Two square junction boxes on a robot's base each need a lid that keeps dust and splashes off connectors and a circuit board; that makes 1,200 lids a year. From the box's centre, the rim is 160 × 160 mm with 6 mm corners and a 4 mm wall, with M5 threads 10 mm deep at (±70, ±70) mm. A 1.5 mm foam gasket lies on the rim and must be squeezed to 1 mm, which 9 mm washers at the screws set. The second box stands only 1 mm away, so the lid may not overhang. It carries no load but knocks in transport, and screw heads should not catch on straps.

At 1,200 a year a permanent mould pays, and it gives a smooth face for paint, so the lid is gravity die cast in A356. It keeps the box's 160 mm outline and stands 15 mm high, with a 4 mm top and a rim 4 mm wide. The outside leans by 2° and the inside by 3°, so that it leaves the mould.

The pocket's corners have a 42 mm radius. This leaves solid metal round each screw, and the clamping force goes straight down onto the washer instead of bending a thin top. The heads sink 7 mm deep, below the surface. Under each head 8 mm of metal remains, so an M5 × 16 screw still gets 7 mm into the box.

The rim is faced flat after casting, because the foam has only 0.5 mm of squeeze to take up unevenness. The upper edge is rounded to 2.5 mm. A small ring-shaped groove beside each screw is sunk, not raised.

The model, in FreeCAD:

```python
"""Box lid."""

import math
import FreeCAD as App
import Part
from FreeCAD import Vector

Z = Vector(0, 0, 1)
CLEAR = {3: 3.4, 4: 4.5, 5: 5.5, 6: 6.6, 8: 9, 10: 11}


def oblong(half, radius, z):
    """A square wire with rounded corners at height z."""
    c = half - radius
    arcs = []
    for i, (x, y) in enumerate(((c, c), (-c, c), (-c, -c), (c, -c))):
        circle = Part.Circle(Vector(x, y, z), Z, radius)
        arcs.append(Part.Arc(circle, i * math.pi / 2, (i + 1) * math.pi / 2))
    edges = []
    for i, arc in enumerate(arcs):
        edges.append(Part.LineSegment(arcs[i - 1].EndPoint, arc.StartPoint).toShape())
        edges.append(arc.toShape())
    return Part.Wire(edges)


def slab(half, radius, height, taper, fillet):
    """A rounded square block that narrows upwards from z = 0, with a fillet round its top."""
    inset = height * math.tan(math.radians(taper))
    block = Part.makeLoft([oblong(half, radius, 0), oblong(half - inset, radius - inset, height)], True, True)
    top = [e for e in block.Edges if all(abs(v.Z - height) < 0.01 for v in e.Vertexes)]
    return block.makeFillet(fillet, top)


BOX_SIDE = 160
BOX_WALL = 4
LID_DEPTH = 15
LID_SPOTS = [Vector(x, y, 0) for x in (-70, 70) for y in (-70, 70)]


def box_lid_casting():
    half = BOX_SIDE / 2
    lid = slab(half, 6, LID_DEPTH, 2, 2.5)
    studs = []
    for p in LID_SPOTS:  # a stud beside each screw; it is sunk flush, so that the lid lies flat to be faced
        at = Vector(p.x, math.copysign(55, p.y), LID_DEPTH - 1.2)
        studs.append(Part.makeCone(4, 5.5, 1.2, at).cut(Part.makeCone(3, 2, 1.2, at)))
    recess = slab(half - BOX_WALL, 42, LID_DEPTH - BOX_WALL, 3, 3)
    return lid.cut(studs).cut(recess)


lid = box_lid_casting()

# screws
sink_d, sink_depth = 10, 7
for p in LID_SPOTS:
    hole = Part.makeCylinder(CLEAR[5] / 2, LID_DEPTH + 2, p - Z)
    sink = Part.makeCylinder(sink_d / 2, sink_depth + 1, p + Vector(0, 0, LID_DEPTH - sink_depth))
    lid = lid.cut(hole.fuse(sink))

result = lid.removeSplitter()
Part.show(result)
```
